- Shields a hot moxa cup above a patient; a hand grips it to change the moxa. 100 a year.
- Datum: seat under the burner, z = 0, down negative.
- Burner flange: 98 mm. On an 87 mm circle: six 8 x 3 mm magnets from 0°, M3 shoulder screws at 95°, 252° and 335°, ball plungers at 136° and 316°.
- Electrical contact, 12 x 6.4 x 5 mm, with leads: 39.5 mm out at 28°.
- Cup: 59.7 mm rim resting at z = -10, 40 mm body, mouth at z = -75; fixed by a radial M3 x 20 screw at 180°, z = -7, into a thread 30 mm out.
- A flap under the mouth swings out to 40 mm radius.
- The lip stands at least 5 mm beyond the mouth.
- Two 13 mm sight lines: 40 mm out at 152° and 208°, leaning 10° inward going down.
- The lowest 70 mm enters an ash port: 100 mm diameter at most.

The cup is hot and the sleeve is held by hand, so the material must insulate and not melt. Phenolic laminate does both. I turn it from thick-walled tube, cut pockets and holes afterwards, and paint the outside.

The tube is 93 mm outside and 87 mm inside. That clears the flap by about 3 mm and enters the ash port. It ends at z = -83, so the lip stands 8 mm beyond the cup's mouth.

At the top a 108 mm collar gives the fingers an edge, with a 12 mm radius below. The solid ring behind it is 13 mm deep, enough for 8 mm of M3 thread, the 3 mm magnet pockets and the contact's 5 mm pocket with a hole for its leads.

Shallow cones catch the plungers. A 3 mm ledge with a 54 mm bore carries the cup's rim, and the fixing screw's head is sunk in a counterbore.

The part in FreeCAD (millimetres):

```python
"""Applicator sleeve. Of phenolic laminate, so that the cup's heat reaches neither the hand nor the patient through it.
The seat under the burner, the brief's z = 0, lies at z = -73 here."""

import math
import FreeCAD as App
import Part
from FreeCAD import Vector

PITCHES = {2: 0.4, 2.5: 0.45, 3: 0.5, 4: 0.7, 5: 0.8, 6: 1, 8: 1.25, 10: 1, 12: 1, 16: 1.5, 24: 1.5}
CLEAR = {2: 2.4, 2.5: 2.9, 3: 3.4, 4: 4.5, 5: 5.5, 6: 6.6, 8: 9}
LEAD = 0.5
X, Y, Z = Vector(1, 0, 0), Vector(0, 1, 0), Vector(0, 0, 1)


def pos(x, y, z):
    return App.Placement(Vector(x, y, z), App.Rotation())


def rot(axis, angle):
    return App.Placement(Vector(), App.Rotation(axis, angle))


def circle_of(d, angles, z):
    """Places on a bolt circle, looking up."""
    return [rot(Z, a) * pos(d / 2, 0, z) for a in angles]


def spaced(count, first=0):
    return [first + 360 * k / count for k in range(count)]


TOWER_X = 121
TOWER_Z = -73
SLEEVE_Z = -156
BRACKET_T = 5
CUP_RIM = 60
CUP_SEAT = TOWER_Z - 10
SLEEVE_BORE = 87
SLEEVE_LEDGE = CUP_SEAT - 3
IGNITER_ANGLE = 28
VENT_D = 6
CUP_SCREW = Vector(-SLEEVE_BORE / 2, 0, CUP_SEAT + 3)
BAYONET_D = 87
STUD_ANGLES = (95, 252, 335)
MAGNET_POCKET, MAGNET_H, DIMPLE = 8.1, 3, 1.65
MAGNETS, STUDS, PLUNGERS = (circle_of(BAYONET_D, angles, TOWER_Z) for angles in (spaced(6), STUD_ANGLES, spaced(2, 136)))
CONTACT_SIZE = (12, 6.4)
PAD_H = 5
CONTACT = circle_of(79, [IGNITER_ANGLE], TOWER_Z)[0] * rot(Z, 90)
SENSOR_X = 75
SENSOR_Y = 24.5
SENSOR_LEAN = 10
SIGHT_D = 13
SENSOR_AIM = math.degrees(math.atan2(SENSOR_Y, TOWER_X - SENSOR_X))
SENSORS = [pos(SENSOR_X, s * SENSOR_Y, -BRACKET_T) * rot(Z, -s * SENSOR_AIM) * rot(Y, -SENSOR_LEAN) * pos(0, 0, -1.9) for s in (-1, 1)]
SIGHTS = [pos(-TOWER_X, 0, 0) * p * pos(0, 0, (TOWER_Z - p.Base.z) / math.cos(math.radians(SENSOR_LEAN))) for p in SENSORS]


def half_section(*points):
    """Half the section of a round piece, from corners (diameter, z) or (diameter, z, chamfer)."""
    flat, outline = [Vector(p[0] / 2, 0, p[1]) for p in points], []
    for k, (p, at) in enumerate(zip(points, flat)):
        if len(p) > 2:
            outline += [at + (to - at).normalize() * p[2] for to in (flat[k - 1], flat[(k + 1) % len(flat)])]
        else:
            outline.append(at)
    return Part.Face(Part.makePolygon(outline + outline[:1]))


def drill_depth(d, depth):
    return depth + 2 * PITCHES[d]


def tapped(d, depth):
    """A blind thread with its tap hole, down from z = 0."""
    core, end = d - PITCHES[d], -drill_depth(d, depth)
    section = half_section((0, 0), (d, 0), (d, -depth), (core, -depth), (core, end), (0, end - 0.3 * core))
    return section.revolve(Vector(), Z, 360)


def contact_slot():
    length, width = CONTACT_SIZE
    r = width / 2
    x = length / 2 - r
    edges = [
        Part.LineSegment(Vector(-x, -r, 0), Vector(x, -r, 0)),
        Part.Arc(Vector(x, -r, 0), Vector(x + r, 0, 0), Vector(x, r, 0)),
        Part.LineSegment(Vector(x, r, 0), Vector(-x, r, 0)),
        Part.Arc(Vector(-x, r, 0), Vector(-x - r, 0, 0), Vector(-x, -r, 0)),
    ]
    return Part.Face(Part.Wire([e.toShape() for e in edges]))


def placed(shape, places):
    return [shape.transformed(p.toMatrix()) for p in places]


body = half_section((CUP_RIM - 6, CUP_SEAT), (CUP_RIM, CUP_SEAT), (CUP_RIM, TOWER_Z, LEAD), (108, TOWER_Z, LEAD), (108, TOWER_Z - 5), (93, TOWER_Z - 11),
                    (93, SLEEVE_Z, 1.5), (SLEEVE_BORE, SLEEVE_Z, LEAD), (SLEEVE_BORE, SLEEVE_LEDGE), (CUP_RIM - 6, SLEEVE_LEDGE)).revolve(Vector(), Z, 360)
body = body.makeFillet(12, [e for e in body.Edges if isinstance(e.Curve, Part.Circle) and abs(e.CenterOfMass.z - TOWER_Z + 11) < 0.1])

cutters = placed(Part.makeCylinder(MAGNET_POCKET / 2, MAGNET_H, Vector(0, 0, -MAGNET_H)), MAGNETS)
cutters += placed(tapped(3, 8), STUDS)
cutters += placed(Part.makeCone(0, DIMPLE, DIMPLE, Vector(0, 0, -DIMPLE)), PLUNGERS)
cutters += placed(contact_slot().extrude(Vector(0, 0, -PAD_H)), [CONTACT])
for places, d in ((SIGHTS, SIGHT_D), ([CONTACT], VENT_D)):
    cutters += placed(Part.makeCylinder(d / 2, 200, Vector(0, 0, -100)), places)
screw_start = CUP_SCREW - Vector(12, 0, 0)
cutters.append(Part.makeCylinder(CLEAR[3] / 2, 28, screw_start, X))
cutters.append(Part.makeCylinder(3, 12, screw_start, X))

for cutter in cutters:
    body = body.cut(cutter)

result = body.removeSplitter()
Part.show(result)
```
